This is the body of a bench gel electrophoresis tank, 3,000 a year. Datum: centre of the rim plane, x lengthwise, z up, mm.

1. Hold 500 ml of buffer without leaking, covering the gel by 3 mm. Mark the highest fill.
2. Carry a gel tray 150 long, 156 wide below and 157 at the rim. Its underside is at z -29, the gel's top at -21. Lugs at x 0 reach y ±81; they are 10 wide at z -5.6, with 35° flanks. Guide them home from 8 off centre.
3. Carry two electrode holders at z 0, from x ±101 to ±128.5. Each has 10 mm dowels, 5 long, at x ±116.5, y ±69.5, and an M4 x 10 screw from below at y 0. Their plates hang at x ±98 to ±104, down to z -52.
4. Fit inside a lid skirt of 258 x 168, whose edge is at z -12.5. Fingers hook its ends over 100 mm.
5. Take four feet, 10 mm across.
6. Stand 60 °C water.

The tank must be watertight and the fill visible, so I mould it in one piece from clear acrylic, with 3 mm walls and 1° draft. No hole opens into the wells.

A hollow arch, 26 mm high, lifts the tray to z -29 and keeps the space below it free of buffer. The wells beside it go down to z -55, 3 mm below the electrode plates.

Ledges extend the rim to 257 mm. Each has a 10.2 mm round hole for one dowel and an 11 mm slot for the other, so spacing errors do not jam the holder. The screw head sits in a 1 mm counterbore. The ledges are hollow below, and their end walls are left out over 110 mm for fingers.

The rim notches are 6 mm deep, 10 mm wide at the floor and 27 mm at the top. That catches a lug 8 mm off centre and leaves 0.4 mm beneath it, so the tray rests on the platform. The fill line is engraved 3.5 mm below the notches.

CAD program (FreeCAD, mm):

```python
"""Tank. Here z 0 is the underside of the wells and the rim is at z 58, so the brief's z is this z less 58."""

import FreeCAD as App
import Part
from FreeCAD import Vector
from math import radians, tan

DRAFT = 1
SLOPE = tan(radians(DRAFT))
WALL = 3
ROOT_R = 0.8
TANK_L, TANK_W, TANK_H = 217, 164, 58  # at the rim
TANK_R, TANK_EDGE_R = 4.5, 3
ARCH_L, ARCH_H, ARCH_DRAFT = 132, 26, 2
LEDGE_L, LEDGE_H, LEDGE_R = 257, 13, 4  # under the lid's ends
FINGER_W = 110  # the ledges' end walls are left out here, so that fingers hook the lid alone
NOTCH_L, NOTCH_DEPTH, NOTCH_FLANK = 10, 6, 35  # a flared notch in each long rim
FILL_X, FILL_L, FILL_Z, FILL_W, FILL_DEPTH = -74, 21, 48.5, 0.8, 0.2  # the fill line, engraved after moulding
FOOT_X = 86
FOOT_Y = 68
FOOT_RING_D, FOOT_RING_BORE, FOOT_RING_H = 16, 12, 1
POST_X, PLUG_Y = 116.5, 69.5
DOWEL_D = 10
DOWEL_PLAY = 0.2
DOWEL_SLOT = 11
M4_CLEAR = 4.5
SCREW_SEAT_D, SCREW_SEAT_H = 9, 1
FILL_Y = (TANK_H - FILL_Z) * SLOPE - TANK_W / 2

X_AXIS, Z_AXIS = Vector(1, 0, 0), Vector(0, 0, 1)


def at_height(shape, z):
    return [e for e in shape.Edges if abs(e.CenterOfMass.z - z) < 0.01]


def outline(x, length, width, r, z):
    """A rectangle around (x, 0) at height z, with its corners rounded if r is given."""
    a, b = length / 2 - r, width / 2 - r
    corners = [Vector(x + a, b, z), Vector(x - a, b, z), Vector(x - a, -b, z), Vector(x + a, -b, z)]
    if not r:
        return Part.makePolygon(corners + corners[:1])
    arcs = [Part.makeCircle(r, c, Z_AXIS, 90 * i, 90 * i + 90) for i, c in enumerate(corners)]
    edges = []
    for arc, following in zip(arcs, arcs[1:] + arcs[:1]):
        edges += [arc, Part.makeLine(arc.Vertexes[-1].Point, following.Vertexes[0].Point)]
    return Part.Wire(edges)


def drafted(x, length, width, z, height, r=0):
    """A block that narrows by the draft from z on, downwards if the height is negative."""
    d = abs(height) * SLOPE
    start = outline(x, length, width, r, z)
    end = outline(x, length - 2 * d, width - 2 * d, r - d if r else 0, z + height)
    return Part.makeLoft([start, end], True, True)


def slot(length, width):
    """A slot's face along X, around the origin."""
    r = width / 2
    a = length / 2 - r
    return Part.Face(Part.Wire([
        Part.makeLine(Vector(-a, -r, 0), Vector(a, -r, 0)),
        Part.makeCircle(r, Vector(a, 0, 0), Z_AXIS, -90, 90),
        Part.makeLine(Vector(a, r, 0), Vector(-a, r, 0)),
        Part.makeCircle(r, Vector(-a, 0, 0), Z_AXIS, 90, 270),
    ]))


def across(half0, z0, half1, z1):
    """A trapezoid section, right across the tank."""
    y = -TANK_W
    points = [Vector(-half0, y, z0), Vector(half0, y, z0), Vector(half1, y, z1), Vector(-half1, y, z1)]
    return Part.Face(Part.makePolygon(points + points[:1])).extrude(Vector(0, 2 * TANK_W, 0))


def wedge(z0, z1):
    """The section of the rim's notches and the tray's lugs, right across the tank."""
    half = NOTCH_L / 2 + (z1 - z0) / tan(radians(NOTCH_FLANK))
    return across(NOTCH_L / 2, z0, half, z1)


def tub(inset):
    """The outside of the wells and platform, or with an inset their inside."""
    form = drafted(0, TANK_L - 2 * inset, TANK_W - 2 * inset, TANK_H, inset - TANK_H)
    half, top = ARCH_L / 2 + inset, ARCH_H + inset
    form = form.cut(across(half, 0, half - top * tan(radians(ARCH_DRAFT)), top))
    # The edges that run along Y have their middle at y = 0
    form = form.makeFillet(TANK_R + inset, [e for e in at_height(form, top) if abs(e.CenterOfMass.y) < 0.01])
    form = form.makeFillet(TANK_R - inset, [e for e in at_height(form, inset) if abs(e.CenterOfMass.y) < 0.01])
    sides = sorted(form.Faces, key=lambda f: f.CenterOfMass.y)
    edges = [e for e in sides[0].Edges + sides[-1].Edges if e.CenterOfMass.z < TANK_H - 1]
    return form.makeFillet(ROOT_R if inset else TANK_EDGE_R, edges)


engraved = True

tank = drafted(0, LEDGE_L, TANK_W, TANK_H, -LEDGE_H, LEDGE_R)
tank = tank.fuse(tub(0)).removeSplitter()
tank = tank.cut(tub(WALL))

# The ledges are hollow underneath, with a counterbored hole for the electrode holder's screw
inner, outer = TANK_L / 2, LEDGE_L / 2 - WALL
for side in (-1, 1):
    hollow = drafted(side * (inner + outer) / 2, outer - inner, TANK_W - 2 * WALL,
                     TANK_H - LEDGE_H, LEDGE_H - WALL, WALL / 2)
    tank = tank.cut(hollow.makeFillet(ROOT_R, at_height(hollow, TANK_H - WALL)))
    seat = Vector(side * POST_X, 0, TANK_H - WALL)
    tank = tank.cut(Part.makeCylinder(SCREW_SEAT_D / 2, SCREW_SEAT_H, seat))
    tank = tank.cut(Part.makeCylinder(M4_CLEAR / 2, WALL, seat))

# The electrode holder's dowel at +y has a round hole, the one at -y a slot
for x in (-POST_X, POST_X):
    tank = tank.cut(Part.makeCylinder((DOWEL_D + DOWEL_PLAY) / 2, WALL, Vector(x, PLUG_Y, TANK_H - WALL)))
    dowel_slot = slot(DOWEL_SLOT, DOWEL_D + DOWEL_PLAY).rotated(Vector(), Z_AXIS, 90)
    dowel_slot = dowel_slot.translated(Vector(x, -PLUG_Y, TANK_H - WALL))
    tank = tank.cut(dowel_slot.extrude(Vector(0, 0, WALL)))

for x in (-LEDGE_L / 2, LEDGE_L / 2):
    tank = tank.cut(drafted(x, 4 * WALL, FINGER_W, TANK_H - LEDGE_H, LEDGE_H - WALL))

tank = tank.cut(wedge(TANK_H - NOTCH_DEPTH, TANK_H))

for x in (-FOOT_X, FOOT_X):
    for y in (-FOOT_Y, FOOT_Y):
        base = Vector(x, y, -FOOT_RING_H)
        ring = Part.makeCylinder(FOOT_RING_D / 2, FOOT_RING_H, base)
        ring = ring.cut(Part.makeCylinder(FOOT_RING_BORE / 2, FOOT_RING_H, base))
        tank = tank.fuse(ring)

if engraved:
    line = slot(FILL_L, FILL_W).rotated(Vector(), X_AXIS, 90)
    line = line.translated(Vector(FILL_X, FILL_Y - FILL_DEPTH, FILL_Z))
    tank = tank.cut(line.extrude(Vector(0, 2 * FILL_DEPTH, 0)))

result = tank.removeSplitter()
Part.show(result)
```
